Crews clamp small instruments to a short side tube on a drone's landing leg, and this fitting joins that tube to the leg. The leg is a 25.4 mm round tube; the side tube is 19.05 mm, stands square to it, and their axes meet. An instrument of 0.3 kg may hang 100 mm from the leg's axis, and a hard landing triples its weight to 9 N. The fitting must slide along the leg for setting and then stay put, outdoors and in spray. The need is 400 a year, from a maker who won't pay for a mould at that number.

Two crossing sockets would take several set-ups to mill, and a mould is ruled out, so the clamp is printed in PA12.

The leg passes through a 25.5 mm bore, 24 mm long, with a 2.5 mm wall. A 1.4 mm slit runs through a lug on the side away from the stub, and one M3 screw pinches it shut. Taking up the 0.1 mm of play needs only 0.3 mm of the slit, so the rest is there for grip.

The side tube is glued 22 mm deep into a 19.25 mm socket. Its floor stops 16 mm from the leg's axis, leaving 3.2 mm of plastic between the two bores. At the socket's mouth the load bends a ring of 608 mm³ with 9 N × 62 mm, about 1 MPa. Slip along the smooth leg is the thing to test.

CAD program (build123d, mm):

```python
"""Stub clamp."""

from build123d import *

M3_CLEAR = 3.4
GLUE_GAP = 0.1
LEG_D = 25.4
LEG_PLAY = 0.1
PINCH_X = 18.5
PINCH_W = 15
STUB_D = 19.05
STUB_SEAT = 16
STUB_CLAMP_D = 30.5
DOWN = (Align.CENTER, Align.CENTER, Align.MAX)


def bore(d, depth, lead=0):
    """A hole downward from each current location, with a lead-in or countersink."""
    Cylinder(d / 2, depth, align=DOWN, mode=Mode.SUBTRACT)
    if lead:
        Cone(d / 2, d / 2 + lead, lead, align=DOWN, mode=Mode.SUBTRACT)


def pinch(z, slit_from, slit_to):
    """A lug on +x with its slit and cross hole."""
    with BuildSketch(Plane.XZ) as lug:
        with Locations((PINCH_X - 4, z)):
            SlotOverall(19, 11)
    extrude(lug.sketch, amount=PINCH_W / 2, both=True)
    with Locations((0, 0, slit_from)):
        Box(30, 1.4, slit_to - slit_from, align=(Align.MIN, Align.CENTER, Align.MIN), mode=Mode.SUBTRACT)
    with Locations(Location((PINCH_X, 0, z), (90, 0, 0))):
        Cylinder(M3_CLEAR / 2, PINCH_W, mode=Mode.SUBTRACT)


with BuildPart() as p:
    Cylinder(STUB_CLAMP_D / 2, 24)
    with Locations(Plane.YZ):
        Cylinder(11.5, 38, align=DOWN)
    pinch(0, -12, 12)
    with Locations((0, 0, 12)):
        bore(LEG_D + LEG_PLAY, 24, 0.5)
    with Locations(Plane.YZ.reverse().offset(38)):
        bore(STUB_D + 2 * GLUE_GAP, 38 - STUB_SEAT, 0.5)

result = p.part
```
